A 150 mm survey antenna of 0.4 kg must stand firmly on the flat roof of a vehicle's plastic cover, which is 3.2 mm thick and can be reached from below before it is fitted. From the antenna's axis and its flat underside, 90 mm across: a 5/8-11 thread, 17 mm deep, lies on the axis, and the cable socket lies 25 mm ahead. The plug on that socket is 15 mm across and hangs down 28 mm. Its lead goes on through an 18 mm hole in the roof, straight below. The plug is tightened first, then the support goes over it. Rough ground shakes the antenna, and rain and spray reach it. Production is 50 a year.

The hanging plug sets the height: at 29 mm the pedestal hides all 28 mm of it and keeps it off the roof. An 18 mm hole, 25 mm ahead of the axis, lets the pedestal pass over the tightened plug.

It is turned from 6061-T6 bar, 76 mm across, and powder-coated. That width leaves 4 mm of metal outside the plug's hole and fits under the antenna's flat.

A 1 inch long 5/8-11 cap screw comes up from below through a 16.5 mm hole. Its head sits in a 25 mm counterbore, 17 mm deep, so it stays clear of the roof. The 12 mm left above the head gives the screw 13.4 mm of thread in the antenna.

Three M5 threads from below, 12 mm deep on a 50 mm circle, hold the pedestal to the roof, with the plug's hole midway between two of them.

The part in CadQuery (millimetres):

```python
"""Antenna pedestal. A 5/8-11 screw from below holds the antenna; the hole beside it takes the antenna's plug.
The origin is on the antenna's axis, at the pedestal's foot on the roof; z points up, so the antenna's underside lies on z = 29, and -y is ahead."""

from math import cos, radians, sin, tan
import cadquery as cq

PLUG_HOLE = 18
DISH_Y = 348
PEDESTAL_D = 76
PEDESTAL_H = 29
PEDESTAL_PCD = 50
DISH_LEAD, DISH_SCREW_SEAT = (0, DISH_Y - PEDESTAL_PCD / 2), 17
THREAD = {3: (0.5, 3.4), 4: (0.7, 4.5), 5: (0.8, 5.5), 6: (1, 6.6), 8: (1.25, 9), 10: (1.5, 11), 12: (1.75, 13.5), 16: (2, 17.5)}


def tapped(d, depth):
    """A blind tapped hole down from z = 0, drilled three pitches deeper."""
    pitch = THREAD[d][0]
    core, floor = round(d - pitch + 0.01, 1), -depth - 3 * pitch
    return (
        cq.Workplane("XZ")
        .polyline([
            (0, 0),
            (d / 2, 0),
            (d / 2, -depth),
            (core / 2, -depth),
            (core / 2, floor),
            (0, floor - core / 2 / tan(radians(59))),
        ])
        .close()
        .revolve(360, (0, 0, 0), (0, 1, 0))
    )


def bolt_circle(pcd, count, start=0):
    return [(pcd / 2 * cos(radians(start + 360 * k / count)), pcd / 2 * sin(radians(start + 360 * k / count))) for k in range(count)]


PEDESTAL_HOLES = [(x, DISH_Y + y) for x, y in bolt_circle(PEDESTAL_PCD, 3, 90)]

pedestal = (
    cq.Workplane("XY")
    .circle(PEDESTAL_D / 2)
    .extrude(PEDESTAL_H)
    .edges("%CIRCLE")
    .chamfer(1)
    .faces(">Z")
    .workplane(origin=(0, 0, 0))
    .hole(16.5)
    .moveTo(0, DISH_LEAD[1] - DISH_Y)
    .hole(PLUG_HOLE)
    .cut(cq.Workplane("XY").circle(25 / 2).extrude(DISH_SCREW_SEAT))
)

screw_hole = tapped(5, 12).rotate((0, 0, 0), (1, 0, 0), 180)
for x, y in PEDESTAL_HOLES:
    pedestal = pedestal.cut(screw_hole.translate((x, y - DISH_Y, 0)))

result = pedestal
```
